- Turning end cover on the blind side of a powered wheel. Positions run outward from mid-tread.
- Rim: 136 mm outside, 110 mm bore from 23 to the face at 28, with the rotor ring behind it; six M4 threads on a 120 mm circle for M4 x 10 screws.
- Bearing 17 x 40 x 12 from 16 to 28, located both ways. Its outer ring turns with the cover; a 40 x 1.75 bore circlip is available.
- It sits inside a fixed stator tube: 49 mm inside, ends at 24, with ribs out to 9 and a central hub 35 mm across out to 13.
- Coil ends reach 28 from 31 mm radius outward; insulator pegs reach 32 at 49 mm radius.
- A 17 mm mandrel, a circlip and a 31 mm encoder board pass through the middle after the cover is on.
- A cap then closes the opening: spigot 35.96 mm, flange 52 x 3 mm, three M3 x 8 screws on a 42 mm circle, flush.
- Outer limit: 55.
- Load: 1.2 kN turning; in a skid 3.2 kN radial and 1.4 kN axial.
- 5,000 a year.

The bearing lies deep inside the stator, so this cover needs a long hub, and the load bends that hub's root once a turn. Die-cast A380 gives the hub, its ribs and the shell in one piece; the seats are turned.

- The hub reaches in to 10.3, with a wall of about 3 mm (2 mm behind the circlip groove), and so clears the stator tube and its ribs.
- Six gussets start on the hub at 26, just outside the tube, and run out to 38 mm radius. An R20 blend leads them into the ribs, so the stiffness does not change at a corner.
- The bearing seat is 39.97 mm, for a press fit. At about 85 C the aluminium has outgrown the steel ring, so retaining compound goes in too and holds it above that. A shoulder at 28 and a circlip groove ending at 16 hold the bearing both ways.
- Beyond the shoulder a 36 mm hole stays open for mandrel, circlip and encoder.
- Outside it a recess, 52.4 mm across and 3 mm deep, takes the cap flush with the flat at 44.
- A 109.96 mm spigot with an O-ring groove centres the cover in the rim.

The model, in FreeCAD:

```python
"""Closed cover. z = 0 is mid-tread and +z points outward; only END_BEARING_Z and CLIP_Z count the other way, so the code turns their signs.

The branches for boss=True serve the wheel's other cover, which holds a shaft seal; here boss is False.
"""

import math
import FreeCAD as App
import Part
from FreeCAD import Vector

WIDTH = 56
FACE_Z = WIDTH / 2
RIM_D = 136
RIM_STEP_BORE = 110
LEAD_IN, EDGE_BREAK = 0.5, 0.3
SCREWS, SCREW_CIRCLE = 6, 120
SCREW_HOLE = 4.5
RECESS_D, SCREW_SEAT_Z = 7.6, 31
DOME_Z, DOME_CORNER_R, DOME_BLEND_R, DOME_ANGLE, COVER_EDGE_R = 44, 48, 20, 35, 1
SEAL_BOSS_D, SEAL_BOSS_Z, SHAFT_HOLE_D = 42, 46, 34
WALL, STOCK, DRAFT = 3.5, 0.5, 2.5  # wall, turning stock, draft of the cores
SPIGOT_Z, SPIGOT_WALL, SPIGOT_PLAY = 23.5, 3, 0.04
GROOVE_Z = 25
GROOVE_W = 2
GROOVE_DEPTH = 1.15
RIB_T, RIB_Z, RIB_NOSE_R, RIB_ROOT_R = 2.5, 36, 0.7, 0.8
GUSSET_FOOT_R, GUSSET_BLEND_R = 38, 20  # where the gussets of the closed cover's long hub run out into its ribs
SCREW_BOSS_D, POCKET_R = 12, 63
HUB_WALL = 3.5
END_HUB_Z = 10.3
CAP_D, CAP_T, CAP_PLAY, CAP_SEAT_D = 52, 3, 0.4, 36
CAP_SCREWS = 3
CAP_SCREW_CIRCLE = 42
CAP_SCREW_D = 3
CAP_SCREW_PITCH = 0.5
CAP_TAP_DEPTH = 6
CAP_DRILL_DEPTH = 8
CAP_Z = DOME_Z - CAP_T
END_BEARING, END_BEARING_Z = (17, 40, 12, 24.4), -16  # 6203-2RS C3: it locates the wheel, each ring between a shoulder and a circlip
END_GRIP = 0.03
END_HOUSING_D = END_BEARING[1] - END_GRIP
SEAL_OD = 37
SEAL_Z = 39.5
BORE_GROOVE_D = 42.5
BORE_GROOVE_W = 1.85
CLIP_Z = END_BEARING_Z - END_BEARING[2]
ORIGIN, AXIS = Vector(0, 0, 0), Vector(0, 0, 1)


def slope(degrees):
    return math.tan(math.radians(degrees))


def outline(points):
    """A closed face through points (x, z); a third number is the radius of that corner."""
    corners = [Vector(point[0], 0, point[1]) for point in points]
    ends, arcs = [], []
    for i, point in enumerate(points):
        corner = corners[i]
        if len(point) < 3:
            ends.append((corner, corner))
            arcs.append(None)
            continue
        radius = point[2]
        back = (corners[i - 1] - corner).normalize()
        ahead = (corners[(i + 1) % len(corners)] - corner).normalize()
        half = back.getAngle(ahead) / 2
        reach = radius / math.tan(half)
        start, end = corner + back * reach, corner + ahead * reach
        middle = corner + (back + ahead).normalize() * (radius / math.sin(half) - radius)
        ends.append((start, end))
        arcs.append(Part.Arc(start, middle, end).toShape())
    edges = []
    for i, arc in enumerate(arcs):
        if arc:
            edges.append(arc)
        edges.append(Part.LineSegment(ends[i][1], ends[(i + 1) % len(ends)][0]).toShape())
    return Part.Face(Part.Wire(edges))


def turned(points):
    return outline(points).revolve(ORIGIN, AXIS, 360)


def around(shape, count):
    """Copies of shape, evenly spaced about the axis."""
    return [shape.rotated(ORIGIN, AXIS, i * 360 / count) for i in range(count)]


def holes(diameter, depth, z, circle, count):
    """Drills that go down from z."""
    return around(Part.makeCylinder(diameter / 2, depth, Vector(circle / 2, 0, z - depth)), count)


def ring_section(inside, outside, z0, z1):
    return [(inside / 2, z0), (outside / 2, z0), (outside / 2, z1), (inside / 2, z1)]


def dome_z(r, offset=0):
    """Height of the dome's cone at radius r, or of a cone that lies offset outside it."""
    return DOME_Z - (r - DOME_CORNER_R) * slope(DOME_ANGLE) + offset / math.cos(math.radians(DOME_ANGLE))


def dome_corner(offset=0):
    return DOME_CORNER_R + offset * slope(DOME_ANGLE / 2), DOME_Z + offset, DOME_BLEND_R + offset


def dome(boss, offset=0):
    """The outside from the axis to the edge, with or without the seal's boss; offset adds turning stock."""
    edge, top, rise = RIM_D / 2 + offset, SEAL_BOSS_D / 2 + offset, SEAL_BOSS_Z - DOME_Z
    middle = [(0, SEAL_BOSS_Z + offset), (top, SEAL_BOSS_Z + offset, 1), (top + rise, DOME_Z + offset, 1)] if boss else [(0, DOME_Z + offset)]
    return [*middle, dome_corner(offset), (edge, dome_z(edge, offset), COVER_EDGE_R)]


def outer_seat(boss):
    """From the dome inward: the seat of the lip seal, or that of the encoder cap with the lead-in of its O-ring."""
    if boss:
        r = SEAL_OD / 2
        return [(r + EDGE_BREAK, SEAL_BOSS_Z), (r, SEAL_BOSS_Z - 2 * LEAD_IN), (r, SEAL_Z), (SHAFT_HOLE_D / 2, SEAL_Z)]
    r, hole = (CAP_D + CAP_PLAY) / 2, CAP_SEAT_D / 2
    return [(r + EDGE_BREAK, DOME_Z), (r, DOME_Z - EDGE_BREAK), (r, CAP_Z), (hole + 0.4, CAP_Z), (hole, CAP_Z - 0.8)]


def cover_skin(boss):
    """All that the die's cavity forms: the dome with its stock, the outer seat and six screw recesses."""
    parting, (_, top), _, (r, floor) = FACE_Z - STOCK, *outer_seat(boss)[:3]
    seat = [(0, floor + STOCK), (r - 0.4 - slope(DRAFT) * (top - floor), floor + STOCK, 0.8), (r - 0.4, top + STOCK)]
    skin = turned([*seat, *dome(boss, STOCK)[1:], (RIM_D / 2 + STOCK + 0.15, parting), (0, parting)])
    height = DOME_Z - SCREW_SEAT_Z
    recess = Part.makeCone(RECESS_D / 2, RECESS_D / 2 + height * slope(1), height, Vector(SCREW_CIRCLE / 2, 0, SCREW_SEAT_Z))
    return skin.cut(around(recess, SCREWS))


def cover_casting(boss, seat_d, hub, rib_z):
    """A cover as cast. seat_d: its seat in the rim; hub: the cored outline from the axis to the hub's mouth; rib_z: where the ribs meet the hub."""
    parting, roof, lean = FACE_Z - STOCK, DOME_Z - WALL, slope(DRAFT)
    spigot_z, spigot_out, spigot_in = SPIGOT_Z - STOCK, seat_d / 2 + STOCK, seat_d / 2 - SPIGOT_WALL
    spigot_root = spigot_in - lean * (dome_z(spigot_in, -WALL) - spigot_z)
    hub_r, hub_z = hub[-1][:2]
    pocket_in = spigot_out + 1.2
    foot = RIB_T / 2 - lean * (RIB_Z - rib_z) / 2
    head = foot + lean * (DOME_Z - rib_z)

    x = hub_r - 1
    section = Part.makePolygon([Vector(x, -foot, rib_z), Vector(x, foot, rib_z), Vector(x, head, DOME_Z), Vector(x, -head, DOME_Z), Vector(x, -foot, rib_z)])
    rib = Part.Face(section).extrude(Vector(spigot_in - hub_r + 2, 0, 0))
    if rib_z < RIB_Z:  # a long hub has gussets
        below = outline([(0, 0), (0, rib_z - 1), (hub_r - 1, rib_z - 1), (GUSSET_FOOT_R, RIB_Z, GUSSET_BLEND_R), (RIM_D, RIB_Z), (RIM_D, 0)])
        rib = rib.cut(below.translated(Vector(0, -RIB_T, 0)).extrude(Vector(0, 2 * RIB_T, 0)))
    nose = [e for e in rib.Edges if e.BoundBox.XLength > 0.5 and e.CenterOfMass.z < RIB_Z + 0.1]
    rib = rib.makeFillet(RIB_NOSE_R, nose)

    sunk = roof - CAP_T  # the wall follows the seat of the encoder cap
    root = [(hub_r + lean * (roof - hub_z), roof, 1.5)] if boss else [(hub_r + lean * (sunk - hub_z), sunk, 1.5), (CAP_D / 2 + 2, sunk, 3), (CAP_D / 2 + 2 + CAP_T, roof, 3)]
    room = turned([*hub, *root, (*dome_corner(-WALL)[:2], 12), (spigot_root, dome_z(spigot_root, -WALL), 1.5),
                   (spigot_in, spigot_z), (spigot_in, 0), (0, 0)]).rotated(ORIGIN, AXIS, 180 / SCREWS)
    ribs = around(rib, SCREWS)  # a rib toward each screw
    old_edges = Part.Compound(room.Edges + [e for r in ribs for e in r.Edges])
    room = room.cut(ribs)
    # the roots are the edges where a rib meets the wall
    roots = []
    for e in room.Edges:
        middle = Part.Vertex(e.valueAt((e.FirstParameter + e.LastParameter) / 2))
        if old_edges.distToShape(middle)[0] > 1e-3:
            roots.append(e)
    room = room.makeFillet(RIB_ROOT_R, roots)

    # the flange is cored out between the screw bosses
    pockets = turned([(pocket_in, parting), (pocket_in + 0.3, dome_z(pocket_in + 0.3, -WALL), 0.8), (POCKET_R, dome_z(POCKET_R, -WALL), 0.8), (POCKET_R + 0.15, parting)])
    screw_boss = Part.makeCone(SCREW_BOSS_D / 2, SCREW_BOSS_D / 2 + 0.5, 10, Vector(SCREW_CIRCLE / 2, 0, parting))
    pockets = pockets.cut(around(screw_boss, SCREWS))

    casting = cover_skin(boss).fuse(turned([(0, spigot_z), (spigot_out, spigot_z), (spigot_out + lean * (parting - spigot_z), parting), (0, parting)]))
    if hub_z < spigot_z:
        casting = casting.fuse(turned(ring_section(0, 2 * spigot_in - 2, hub_z, spigot_z)))
    return casting.removeSplitter().cut(room).cut(pockets)


def spigot(seat_d):
    """The turned joint from the spigot's end to the cover's edge."""
    r = (seat_d - SPIGOT_PLAY) / 2
    return [(r - EDGE_BREAK, SPIGOT_Z), (r, SPIGOT_Z + EDGE_BREAK), (r, FACE_Z), (RIM_D / 2, FACE_Z)]


def machined_cover(casting, boss, seat_d, bore):
    inside = seat_d / 2 - SPIGOT_WALL - 1
    cover = casting.common(turned([*dome(boss), *spigot(seat_d)[::-1], (inside, SPIGOT_Z), (inside, 0), (0, 0)]))
    cover = cover.cut(turned(ring_section(seat_d - 2 * GROOVE_DEPTH, seat_d, GROOVE_Z, GROOVE_Z + GROOVE_W)))
    for cut in (faced(bore), outer_seat(boss)):
        cover = cover.cut(turned([(0, cut[0][1]), *cut, (0, cut[-1][1])]))
    return cover.cut(holes(SCREW_HOLE, SCREW_SEAT_Z - FACE_Z, SCREW_SEAT_Z, SCREW_CIRCLE, SCREWS))


def bearing_bore(seat_d, mouth, floor, hole_d, end):
    """From the hub's mouth: a bearing's seat, its shoulder and the hole beyond."""
    return [(seat_d / 2 + LEAD_IN, mouth), (seat_d / 2, mouth + LEAD_IN), (seat_d / 2, floor), (hole_d / 2, floor), (hole_d / 2, end)]


def closed_cover_bore():
    """It is open right through: the rotor runs over the stator on a mandrel in the shaft's end, and the encoder is fitted afterwards."""
    return bearing_bore(END_HOUSING_D, END_HUB_Z, -CLIP_Z, CAP_SEAT_D, CAP_Z)


def cored(bore, wall):
    """The hub as the core forms it, from the axis to its mouth, with stock and draft."""
    (_, mouth), _, (seat, floor), _, (hole, end) = bore
    lean = slope(DRAFT) / 1.5
    return [(0, end + STOCK), (hole - 0.4 - lean * (end - floor + 2 * STOCK), end + STOCK), (hole - 0.4, floor - STOCK),
            (seat - 0.4 - lean * (floor - mouth), floor - STOCK, 0.8), (seat - 0.4, mouth - STOCK), (seat + wall, mouth - STOCK, 1)]


def faced(bore):
    """The bore with the cut that faces its hub."""
    out, z = bore[0][0] + HUB_WALL + 1, bore[0][1]
    return [(out, z - 2 * STOCK), (out, z), *bore]


def closed_cover_casting():
    return cover_casting(False, RIM_STEP_BORE, cored(closed_cover_bore(), HUB_WALL - 0.5), FACE_Z - 2)


cover = machined_cover(closed_cover_casting(), False, RIM_STEP_BORE, closed_cover_bore())
cover = cover.cut(turned(ring_section(0, BORE_GROOVE_D, -END_BEARING_Z - BORE_GROOVE_W, -END_BEARING_Z)))
cover = cover.cut(holes(CAP_SCREW_D, CAP_TAP_DEPTH, CAP_Z, CAP_SCREW_CIRCLE, CAP_SCREWS))
cover = cover.cut(holes(CAP_SCREW_D - CAP_SCREW_PITCH, CAP_DRILL_DEPTH, CAP_Z, CAP_SCREW_CIRCLE, CAP_SCREWS))

result = cover
Part.show(result)
```
